- Job: hold 100 mL of laboratory media plus 20 mL of headspace, and show the contents in 10 mL steps.
- Heights are measured down from the rim.
- Cap: GL45 thread, 45 mm, 4 mm pitch, engaged from 5 to 15 mm; keep 23 mm clear for caps. Its sprung plug, 30.4 mm across, enters a 30 mm bore to 3 mm depth and presses with about 310 N all round. Its 1 mm stop rib lands on the rim at 34.5 mm diameter with 180 N.
- Snap-on pouring ring: needs a 38 mm lip with a 0.5 mm bevel on top and an underside starting at 1.7 mm, 30° off the axis. Its foot hangs at 3.2 mm, with 1 mm free below for a thumbnail.
- Room: 110 mm high, 65 mm across; 165 g.
- Steam at 121 °C, freezer at -40 °C, washer.
- Mouth diameters can be held to ±0.2 mm.
- 500,000 a year.

Steam and the washer call for low expansion, so the glass is borosilicate 3.3. It is pressed and then blown: the plunger holds the bore, and the neck ring forms the thread and lip in the same step.

The body is 56 mm across with a 2.3 mm wall, which gives 4.8 mm of height per 10 mL. Large radii at heel and shoulder keep the blown wall even. The base is hollowed by 4 mm, so the bottle stands on a ring 37 mm across.

A 1.2 mm radius at the mouth leads the plug in and still leaves a flat about 2 mm wide for the stop rib. Under the lip, a 37 mm groove gives the ring's bead a place to catch. The groove's floor ends in a ledge 4.2 mm below the rim, which leaves the thumbnail gap.

The ticks run from 20 to 80 mL, because the levels beyond fall on the curves of heel and shoulder. They are fired enamel, drawn 0.1 mm deep only to place them.

The part in OpenSCAD (millimetres):

```openscad
// Bottle. It stands on z = 0 with its rim at z = HEIGHT; the brief's heights run down from the rim.

$fn = 96;
BODY_FN = 180;  // facets round the bottle
SAG = 0.005;  // most that a facet of the profile leaves its arc

THREAD_D = 45;
THREAD_ROOT_D = 42.3;
THREAD_TOP = 95;
THREAD_BOTTOM = 82.5;
FLANK = 0.8;  // rise of one flank of the 60 degree thread
BODY_D = 56;
HEIGHT = 100;
WALL = 2.3;
BASE_D = 46;
BASE_R = 7;
HEEL_Z = 11;
HEEL_R = 30;
PUSH_UP = 4;  // hollow of the base
PUSH_UP_D = 33;
FLOOR = 4.5;
SHOULDER_Z = 56;
SHOULDER_R = 20;
NECK_D = 40;
NECK_Z = 69.5;
COLLAR_D = 48.5;
COLLAR_BOTTOM = 71.5;
COLLAR_EDGE = 74.5;
COLLAR_TOP = 77;  // leaves a GL45 cap its 23 below the rim
BORE = 30;  // GL45 mouth
MOUTH_R = 1.2;  // leads the plug in
LIP_D = 38;  // held to +-0.2 by the neck mould
LIP_R = 0.8;
BEVEL = 0.5;  // the ring seats on it
CATCH_Z = 98.3;  // the lip's underside begins here
CATCH_SLOPE = 30;  // degrees off the axis, so that the ring peels off
GROOVE_D = 37;
LEDGE_Z = THREAD_TOP + FLANK;  // a thumbnail goes in between this and the ring's foot
MARKS_ML = [20, 30, 40, 50, 60, 70, 80];
SCALE_START = -105;  // degrees round from +x
LONG_TICK = 23;  // degrees
SHORT_TICK = 14;  // degrees
LINE_R = 0.5;
LINE_DEPTH = 0.1;  // marks where the white enamel goes: it is printed flat and the wall stays whole; drawn engraved
GROOVE_Z = CATCH_Z - (LIP_D - GROOVE_D) / 2 / tan(CATCH_SLOPE);

// Corners as [r, z, rounding]
OUTSIDE = [
    [0, PUSH_UP], [PUSH_UP_D / 5, PUSH_UP, 30], [PUSH_UP_D / 2, 0, 7],  // hollow base
    [BASE_D / 2, 0, BASE_R], [BODY_D / 2, HEEL_Z, HEEL_R],  // heel
    [BODY_D / 2, SHOULDER_Z, SHOULDER_R], [NECK_D / 2, NECK_Z, 3],  // shoulder
    [NECK_D / 2, COLLAR_BOTTOM - 0.3, 0.8], [COLLAR_D / 2, COLLAR_BOTTOM, 1.9],  // collar
    [COLLAR_D / 2, COLLAR_EDGE, 2.5], [THREAD_ROOT_D / 2, COLLAR_TOP, 1.5],
    [THREAD_ROOT_D / 2, THREAD_BOTTOM - FLANK, 0.6], [THREAD_D / 2, THREAD_BOTTOM],  // GL45 neck
    [THREAD_D / 2, THREAD_TOP], [THREAD_ROOT_D / 2, LEDGE_Z, 1],
    [GROOVE_D / 2, LEDGE_Z, 1], [GROOVE_D / 2, GROOVE_Z, 1],  // groove
    [LIP_D / 2, CATCH_Z, LIP_R], [LIP_D / 2, HEIGHT - BEVEL, LIP_R], [LIP_D / 2 - BEVEL, HEIGHT, LIP_R]  // lip
];
INSIDE = [
    [0, PUSH_UP + FLOOR], [PUSH_UP_D / 5, PUSH_UP + FLOOR, 30],  // even floor
    [PUSH_UP_D / 2 + 3, FLOOR - 0.5, 3], [BODY_D / 2 - WALL, HEEL_Z + 7, 20],  // heel, thinning into the wall
    [BODY_D / 2 - WALL, SHOULDER_Z - 1, SHOULDER_R - WALL], [BORE / 2, COLLAR_BOTTOM, 12],  // shoulder
    [BORE / 2, HEIGHT, MOUTH_R]  // mouth
];

function xy(p) = [p[0], p[1]];
function unit(v) = v / norm(v);

// The arc that rounds corner p between its neighbours a and b
function arc(a, p, b, radius) =
    let (
        u = unit(a - p),
        v = unit(b - p),
        half = acos(u * v) / 2,
        centre = p + unit(u + v) * radius / sin(half),
        from = p + u * radius / tan(half) - centre,
        start = atan2(from[1], from[0]),
        turn = sign(cross(-u, v)) * (180 - 2 * half),
        n = max(2, ceil(abs(turn) / (2 * acos(1 - SAG / radius))))
    )
    [for (i = [0 : n]) centre + radius * [cos(start + turn * i / n), sin(start + turn * i / n)]];

// The outline through the points, with their corners rounded
function half_section(points) =
    let (n = len(points))
    [for (i = [0 : n - 1])
        each len(points[i]) == 3
            ? arc(xy(points[(i + n - 1) % n]), xy(points[i]), xy(points[(i + 1) % n]), points[i][2])
            : [points[i]]];

function sum(v, i = 0) = i < len(v) ? v[i] + sum(v, i + 1) : 0;

// Volume of an outline revolved about the axis
function revolved_volume(outline) =
    PI / 3 * sum([for (i = [0 : len(outline) - 1])
        let (p = outline[i], q = outline[(i + 1) % len(outline)])
        (q[1] - p[1]) * (p[0] * p[0] + p[0] * q[0] + q[0] * q[0])]);

// The heights that these volumes reach on the straight wall
function levels(millilitres) =
    let (
        r = BODY_D / 2 - WALL,
        z = SHOULDER_Z / 2,
        below = revolved_volume(half_section(concat([for (p = INSIDE) if (p[1] < z) p], [[r, z], [0, z]])))
    )
    [for (ml = millilitres) z + (ml * 1000 - below) / (PI * r * r)];

MARKS_Z = levels(MARKS_ML);

module body() {
    rotate_extrude($fn = BODY_FN)
        polygon(half_section(concat(OUTSIDE, [for (i = [len(INSIDE) - 1 : -1 : 0]) INSIDE[i]])));
}

module tick(angle) {
    rotate_extrude(angle = angle, $fn = BODY_FN)
        translate([BODY_D / 2 + LINE_R - LINE_DEPTH, 0])
            circle(LINE_R, $fn = 48);
}

difference() {
    body();
    rotate([0, 0, SCALE_START]) {
        // Ticks, long at every 20 mL
        for (i = [0 : len(MARKS_ML) - 1])
            translate([0, 0, MARKS_Z[i]])
                tick(MARKS_ML[i] % 20 == 0 ? LONG_TICK : SHORT_TICK);
        // Upright line that joins them, a little shallower
        translate([BODY_D / 2 + LINE_R - 0.9 * LINE_DEPTH, 0, MARKS_Z[0] - LINE_R / 2])
            cylinder(r = LINE_R, h = MARKS_Z[len(MARKS_Z) - 1] - MARKS_Z[0] + LINE_R, $fn = 48);
    }
}
```
